Forearm of a welding robot, 400 yearly. Datum: centre of the wrist axis (Y), X forward, Z up.

- Rear: roll reducer's output face at X −358, pilot Ø97, twelve M5 on 72. A cable liner, head Ø58 and flange Ø83, enters from the front under the same screws, its flange at X −345.
- Wrist, 94 wide, swings ±130° between a reducer on the left (seat Y 57, body Ø62, eight M3 on 71) and a Ø65 × 7 bearing on the right.
- Two motors, 40 square and 98 long, go in from outside through the cheeks; their flanges' corners are rounded to Ø52.4, their bodies' bevelled to 38 across. They lie across at Z 52: X −227 facing left, X −275 facing right. Their plates, 93 × 55, seat at Y ±57 on two M4, 68 apart. Belts run outside them to the wrist axis, at Y ±75.5 to ±85.5, under covers.
- A guard screws on below the motors: Z 22, X −251/−200, Y ±42.
- On top, two reamed Ø5 holes take the pins of a gauge that sets roll and wrist to zero: X −352, Y 0 and X 20, Y 53.

A Ø20 cable sags from the liner to the wrist. Load: 6 kg at X 194; 80 N m twist. Spatter; keep it light.

The wrist needs support on both sides, so the arm is a fork. It is sand cast in A356-T6 on its side round one core, then machined from five sides.

The gap is 98 mm, 2 mm clear of the wrist on each side. Each cheek is a 9.5 mm wall, 8 mm at its machined seats, with a rim standing out to Y ±74, which makes a trough for the motor plate and the pulleys' hubs, and a face for the belt cover. The belt itself runs 1.5 mm outside that face, within the cover. The two motors lie side by side between the cheeks, 8 mm clear of each other. A bridge above them ties the cheeks together and ends 165 mm behind the wrist axis, leaving the front open for the wrist to swing. Below, the fork is open for the cable.

Both seats on the wrist axis are bored in one clamping, since reducer and bearing must share a line. The liner's flange seat is back-faced together with the rear pilot for the same reason. The root web is 13 mm thick. Four small ledges carry the guard.

The part in CadQuery (millimetres):

```python
"""Upper arm. The origin lies on the roll axis, 620 behind the wrist axis; X forward, Z up. J4 rolls the arm, J5 swings the wrist, J6 turns the tool."""

import math
import cadquery as cq

UPPER_ARM = 620
STOCK = 2  # on the machined faces of castings
PITCH = {3: 0.5, 4: 0.7}
CLEAR = {5: 5.5}
WAYS = {"+X": (1, 0, 0), "-X": (-1, 0, 0), "+Y": (0, 1, 0), "-Y": (0, -1, 0), "+Z": (0, 0, 1), "-Z": (0, 0, -1)}
J4_WAVE = dict(output=97, out_pcd=72, out_screw=5, out_angles=range(15, 360, 30))
J5_WAVE = dict(od=79, pcd=71, screw=3, count=8, body=62)
RECESS = 3  # depth of the pilots on the reducers' outputs
J4_OUTPUT_X = 262
CHEEK = [(303, 19, 22), (398, -342, -350), (UPPER_ARM, 0, 50), (390, -357, 450), (315, 58, 34)]
CHEEK_IN = 49
CHEEK_FLOOR = 57
CHEEK_OUT = 74
CHEEK_RIM = 8
ROOT = [(254, -76, 76, -76, 76, 2), (276, -75, 77, -75, 75, 2.1), (305, -52, 82, -71, 71, 2.8), (345, -14, 84, -68, 68, 3.6), (392, 14, 82, -64, 64, 4)]
ROOT_FRONT, BRIDGE_FRONT, BRIDGE_UNDER = 275, 455, 82
COVER_SCREWS = [(296, 13), (296, 75), (372, 15), (440, 82), (503, -5), (520, 71), (574, -27), (586, 51), (665.5, 0)]
WRIST_MOTOR_Z = 52
BELT_TEETH = dict(J5=109, J6=128)
BELT_PITCH = 5
PULLEY_TEETH = 16
MOTOR_WINDOW = 53
PLATE_W = 55
PLATE_SPAN = 68
PLATE_SLOT = 3
LEDGES, LEDGE_Y, LEDGE_Z = (369, 420), 42, 22
LINER_HEAD = 58
LINER_FLANGE = 83
SUPPORT = (50, 65, 7)
SUPPORT_BORE = SUPPORT[1] + 0.02
ZERO_PIN, ZERO_DEPTH, J5_MARK = 5, 6, 20
ZERO_MARKS = [(268, 0, 77), (UPPER_ARM + J5_MARK, 53, 49)]
BELT_SPAN = {axis: (teeth - PULLEY_TEETH) * BELT_PITCH / 2 for axis, teeth in BELT_TEETH.items()}
WRIST_MOTOR_X = {axis: UPPER_ARM - math.sqrt(span**2 - WRIST_MOTOR_Z**2) for axis, span in BELT_SPAN.items()}
LEAD_IN, POINT = 0.5, 140  # chamfer of a fit; angle of a drill's point
RUN_OUT = 2.5  # pitches of drilled hole under a thread
REAM_STOCK = 0.2  # on the diameter
REAM_ROOM = 0.5  # between a reamer and the drill's cone
ROOT_FACE = J4_OUTPUT_X - RECESS
CHEEKS = dict(J5=("+Y", 1, J5_WAVE["body"]), J6=("-Y", -1, SUPPORT_BORE))  # with the seat on the J5 axis
CHEEK_BOX = ((ROOT_FACE + UPPER_ARM + 54) / 2, 22), (UPPER_ARM + 60 - ROOT_FACE, 156)  # middle and size of the face that takes a belt cover


def on(way, x=0, y=0, z=0):
    """The plane through a point that looks along way."""
    return cq.Plane((x, y, z), (0, 1, 0) if way[1] == "X" else (1, 0, 0), WAYS[way])


def outline(work, wheels, inset=0):
    """A taut line that runs anticlockwise round circles (u, v, radius); a negative radius is a hollow bend."""
    wheels = [(u, v, r - inset) for u, v, r in wheels]
    pairs = list(zip(wheels, wheels[1:] + wheels[:1]))
    normals = [math.atan2(b[1] - a[1], b[0] - a[0]) - math.acos((a[2] - b[2]) / math.hypot(b[0] - a[0], b[1] - a[1])) for a, b in pairs]
    rim = lambda wheel, angle: (wheel[0] + wheel[2] * math.cos(angle), wheel[1] + wheel[2] * math.sin(angle))
    work = work.moveTo(*rim(wheels[0], normals[-1]))
    for k, (a, b) in enumerate(pairs):
        before, after = normals[k - 1], normals[k]
        turn = (after - before) % math.tau - (math.tau if a[2] < 0 else 0)
        work = work.threePointArc(rim(a, before + turn / 2), rim(a, after)).lineTo(*rim(b, after))
    return work.close()


def corners(u0, u1, v0, v1, r):
    """The four circles of a rounded rectangle."""
    return [(u0 + r, v0 + r, r), (u1 - r, v0 + r, r), (u1 - r, v1 - r, r), (u0 + r, v1 - r, r)]


def section(x, z0, z1, y0, y1, n, slope):
    """The outline across X at x: z0 to z1 high at Y = 0, y0 to y1 wide. n: 2 an ellipse, 6 nearly square. Both halves lean in from Y = 0 by slope, the draft."""
    z, half, edges = (z0 + z1) / 2, (z1 - z0) / 2, []
    for wide in (y0, y1):
        lean = min(slope * abs(wide), 0.6 * half)
        turns = [k * math.pi / 400 for k in range(401)]
        rise = [abs(math.sin(t)) ** (2 / n) if 0 < k < 400 else 0 for k, t in enumerate(turns)]
        fine = [cq.Vector(x, wide * r, z + (half - lean * r) * math.copysign(abs(math.cos(t)) ** (2 / n), math.cos(t))) for t, r in zip(turns, rise)]
        run = [0]
        for a, b in zip(fine, fine[1:]):
            run.append(run[-1] + (b - a).Length)
        points = [fine[0]]
        for k in range(1, 12):
            s = run[-1] * k / 12
            i = max(j for j, length in enumerate(run) if length <= s)
            points.append(fine[i] + (fine[i + 1] - fine[i]) * ((s - run[i]) / (run[i + 1] - run[i])))
        points.append(fine[-1])
        ways = [cq.Vector(0, way * wide, -lean).normalized() * (run[-1] / 12) for way in (1, -1)]
        edges.append(cq.Edge.makeSpline(points, tangents=ways, parameters=[float(k) for k in range(13)], scale=False))
    return cq.Wire.assembleEdges(edges)


def even(rows, count=20):
    """Rows at even steps, on curves that pass through the given ones and never overshoot them: a loft through uneven sections bulges."""
    steps = [math.hypot(b[0] - a[0], max(abs(v - u) for u, v in zip(a[1:5], b[1:5]))) for a, b in zip(rows, rows[1:])]
    rates = [[(v - u) / h for u, v in zip(a, b)] for a, b, h in zip(rows, rows[1:], steps)]
    slopes = [rates[0], *([2 * p * q / (p + q) if p * q > 0 else 0 for p, q in zip(a, b)] for a, b in zip(rates, rates[1:])), rates[-1]]
    out = []
    for i in range(count):
        s, k = i * sum(steps) / (count - 1), 0
        while k < len(steps) - 1 and s > steps[k]:
            s, k = s - steps[k], k + 1
        t, h = s / steps[k], steps[k]
        out.append([(1 + 2 * t) * (1 - t) ** 2 * a + t * (1 - t) ** 2 * h * p + t * t * (3 - 2 * t) * b + t * t * (t - 1) * h * q for a, b, p, q in zip(rows[k], rows[k + 1], slopes[k], slopes[k + 1])])
    return out


def body(rows, draft=1.5):
    """A smooth solid along X through rows (x, z0, z1, y0, y1, n)."""
    rows = even(rows)
    near = [(rows[max(k - 1, 0)], rows[min(k + 1, len(rows) - 1)]) for k in range(len(rows))]
    steep = [min(math.hypot(1, max(abs(b[1] - a[1]), abs(b[2] - a[2])) / (b[0] - a[0])), 4) for a, b in near]
    return cq.Workplane(obj=cq.Solid.makeLoft([section(*r, math.tan(math.radians(draft)) * s) for r, s in zip(rows, steep)]))


def turned(points, plane):
    """A round piece through (radius, z), about the plane's normal."""
    piece = cq.Workplane("XZ").polyline(points).close().revolve(360, (0, 0, 0), (0, 1, 0))
    return piece.val().moved(cq.Location(plane))


def seat(plane, d, depth):
    """A bore with the lead-in of a fit."""
    r = d / 2
    return turned([(0, 0), (r + LEAD_IN, 0), (r, -LEAD_IN), (r, -depth), (0, -depth)], plane)


def stepped(way, at, d, depth, drill, drill_depth):
    """Holes of d to depth, with the rest of the drilled hole and its point under them."""
    tip = drill / 2 / math.tan(math.radians(POINT / 2))
    points = [(0, 0), (d / 2, 0), (d / 2, -depth), (drill / 2, -depth), (drill / 2, -drill_depth), (0, -drill_depth - tip)]
    return cq.Workplane(obj=cq.Compound.makeCompound([turned(points, on(way, *point)) for point in at]))


def tapped(way, at, d, depth):
    return stepped(way, at, d, depth, round(d - PITCH[d] + 0.01, 1), depth + RUN_OUT * PITCH[d])


def reamed(way, at, d, depth):
    return stepped(way, at, d, depth, d - REAM_STOCK, depth + REAM_ROOM)


# outside
height = CHEEK_OUT + STOCK
right = (
    outline(cq.Workplane("XZ"), CHEEK, -1.3)
    .extrude(height, taper=1)
    .union(cq.Workplane("XZ").pushPoints(COVER_SCREWS[4:6]).circle(17 / 2).extrude(height, taper=1))
)

pocket = (
    outline(cq.Workplane("XZ", origin=(0, height + 1, 0)), CHEEK, CHEEK_RIM - 1)
    .extrude(height + 1 - CHEEK_FLOOR - STOCK + 0.5, taper=2)
    .faces("<Y").edges().fillet(2)
    .mirror("XZ")
)
for screws, d in ((COVER_SCREWS[:1], 19), (COVER_SCREWS[1:-1], 15), (COVER_SCREWS[-1:], 10.5)):
    pocket = pocket.cut(cq.Workplane("XZ", origin=(0, -CHEEK_FLOOR, 0)).pushPoints(screws).circle(d / 2).extrude(22, taper=1))

arm = body(ROOT).union(right).union(right.mirror("XZ")).cut(pocket).cut(pocket.mirror("XZ"))

# The gap of the fork, and the room for two motors under the bridge.
root, end = ROOT_FRONT + STOCK, UPPER_ARM + 90
gap = outline(
    cq.Workplane("XZ", origin=(0, CHEEK_IN, 0)),
    [*corners(root, end, -110, BRIDGE_UNDER, 24)[:3], (330, BRIDGE_UNDER - 30, 30), (root + 20, 42, 20)],
).extrude(2 * CHEEK_IN)
bridge_end = outline(cq.Workplane("XZ", origin=(0, CHEEK_IN, 0)), corners(BRIDGE_FRONT, end, 0, 125, 10)).extrude(2 * CHEEK_IN)
ledges = (
    cq.Workplane("XY", origin=(0, 0, LEDGE_Z))
    .pushPoints([(x, side * (LEDGE_Y + 4)) for x in LEDGES for side in (-1, 1)])
    .slot2D(8 + 13, 13, 90)
    .extrude(12)
)
arm = arm.cut(gap.union(bridge_end).cut(ledges))

# machined faces
(box_x, box_z), box_size = CHEEK_BOX
for way, side, _ in CHEEKS.values():
    arm = arm.cut(cq.Workplane(on(way, box_x, side * CHEEK_OUT, box_z)).rect(*box_size).extrude(3 * STOCK))
arm = arm.cut(cq.Workplane(on("-X", ROOT_FACE)).circle(158 / 2).extrude(8))

# cheeks: belt covers, motor plates and the seats on the J5 axis
wall = CHEEK_FLOOR - CHEEK_IN
for axis, (way, side, seat_d) in CHEEKS.items():
    motor = on(way, WRIST_MOTOR_X[axis], side * CHEEK_FLOOR, WRIST_MOTOR_Z)
    wrist = on(way, UPPER_ARM, side * CHEEK_FLOOR, 0)
    plate_screws = [(WRIST_MOTOR_X[axis] + u, side * CHEEK_FLOOR, WRIST_MOTOR_Z) for u in (-PLATE_SPAN / 2, PLATE_SPAN / 2)]
    arm = (
        arm.cut(tapped(way, [(x, side * CHEEK_OUT, z) for x, z in COVER_SCREWS], 4, 10))
        .cut(cq.Workplane(motor).slot2D(PLATE_SPAN - 26 + PLATE_W + 1, PLATE_W + 1).extrude(STOCK))
        .cut(cq.Workplane(motor).slot2D(PLATE_SLOT + MOTOR_WINDOW, MOTOR_WINDOW).extrude(-(wall + 1)))
        .cut(tapped(way, plate_screws, 4, wall + 2))
        .cut(cq.Workplane(wrist).circle((J5_WAVE["od"] + 1) / 2).extrude(STOCK))
        .cut(seat(wrist, seat_d, wall + 1))
    )

angles = [math.radians((k + 0.5) * 360 / J5_WAVE["count"]) for k in range(J5_WAVE["count"])]
case_screws = [(UPPER_ARM + J5_WAVE["pcd"] / 2 * math.cos(a), CHEEK_FLOOR, J5_WAVE["pcd"] / 2 * math.sin(a)) for a in angles]
arm = arm.cut(tapped("+Y", case_screws, J5_WAVE["screw"], wall + 1.5))

# root
arm = (
    arm.cut(seat(on("-X", ROOT_FACE), J4_WAVE["output"], RECESS))
    .cut(seat(on("-X", J4_OUTPUT_X), LINER_HEAD, ROOT_FRONT + STOCK - J4_OUTPUT_X + 1))
    # seat of the liner's flange, cut in one clamping with the pilot
    .cut(cq.Workplane(on("+X", ROOT_FRONT)).circle((LINER_FLANGE + 3) / 2).extrude(3 * STOCK))
    .cut(
        cq.Workplane(on("+X", J4_OUTPUT_X))
        .polarArray(J4_WAVE["out_pcd"] / 2, J4_WAVE["out_angles"][0], 360, len(J4_WAVE["out_angles"]))
        .circle(CLEAR[J4_WAVE["out_screw"]] / 2)
        .extrude(ROOT_FRONT - J4_OUTPUT_X + 1)
    )
)

# ledges and zero marks
ledge_screws = [(x, side * LEDGE_Y, LEDGE_Z) for x in LEDGES for side in (-1, 1)]
result = arm.cut(tapped("-Z", ledge_screws, 4, 8)).cut(reamed("+Z", ZERO_MARKS, ZERO_PIN, ZERO_DEPTH))
```
